Wanted: the seal of a carafe's pour valve, 100,000 a year. It sits on the edge of a plastic disc 29 mm across and 2 mm thick, which a spring pulls up toward a flat ring-shaped seat of 26 mm bore and 32 mm outside diameter. The disc's centre rises into a cone 16 mm wide at its foot. When shut, the seat lies 3 mm above the disc's upper face, and the spring has only 7.9 N to close the seal. When open, the disc moves 3.9 mm away and drink at 100 °C streams past.

Pressure in the jug, up to 0.3 bar, comes from below and outside, and should help the seal. The gasket must stay on without glue and come off by hand for washing.

With 7.9 N to spare, a solid ring on the seat would hardly be squeezed, so I let a thin lip bend. It leans outward from the gasket's 1.5 mm web and ends 3.5 mm above the disc. The seat at 3 mm bends it by 0.5 mm, which leaves some room for moulding errors.

The tip is 27 to 29 mm across and lands inside the seat's flat ring. Because the lip leans outward, drink gets under it from outside and pushes it up against the seat: more pressure, tighter seal.

The material is silicone of 45 Shore A, compression moulded, which bears 100 °C. The gasket wraps the disc's edge like a tyre. Its bore is 28.4 mm, so it is stretched by 0.3 mm on the radius, and a flap reaches 2.5 mm in under the disc, so that the stream can't peel it off. The web stops 1.5 mm short of the cone's foot. The mould parts at the edges, away from the lip.

CAD program (CadQuery, mm):

```python
"""Valve gasket. Stretched over the rim of the valve's head; the spring bends its lip, drawn free, on the seat. z = 0 is the head's upper face."""

import cadquery as cq

SEAT_R = 13
HEAD_R = 14.5
HEAD_H = 2
HUB_R = 8
VALVE_GASKET = 3.5
VALVE_GASKET_WEB = 1.5


def profile(*corners):
    """A closed section in the XZ plane through corners (x, z) or (x, z, radius)."""
    points = [c[:2] for c in corners]
    section = cq.Sketch().polygon(points + points[:1])
    for x, z, radius in (c for c in corners if len(c) == 3):
        section = section.reset().vertices(cq.selectors.NearestToPointSelector((x, z, 0))).fillet(radius)
    return section.reset()


bore, edge, under, web, tip = HEAD_R - 0.3, HEAD_R + 1.8, -HEAD_H - 1.5, VALVE_GASKET_WEB, SEAT_R + 1.5
section = profile((HUB_R + 1.5, 0), (bore, 0, 0.5), (bore, -HEAD_H, 0.5), (bore - 2.5, -HEAD_H), (bore - 2.5, under, 0.5), (edge, under, 1),
                  (edge, web, 1), (tip - 1.7, web), (tip, web + 1.1), (tip, VALVE_GASKET, 0.4), (tip - 1, VALVE_GASKET), (tip - 4.2, web),
                  (HUB_R + 1.5, web, 0.5))
gasket = cq.Workplane("XZ").placeSketch(section).revolve(360, (0, 0, 0), (0, 1, 0))

result = gasket
```
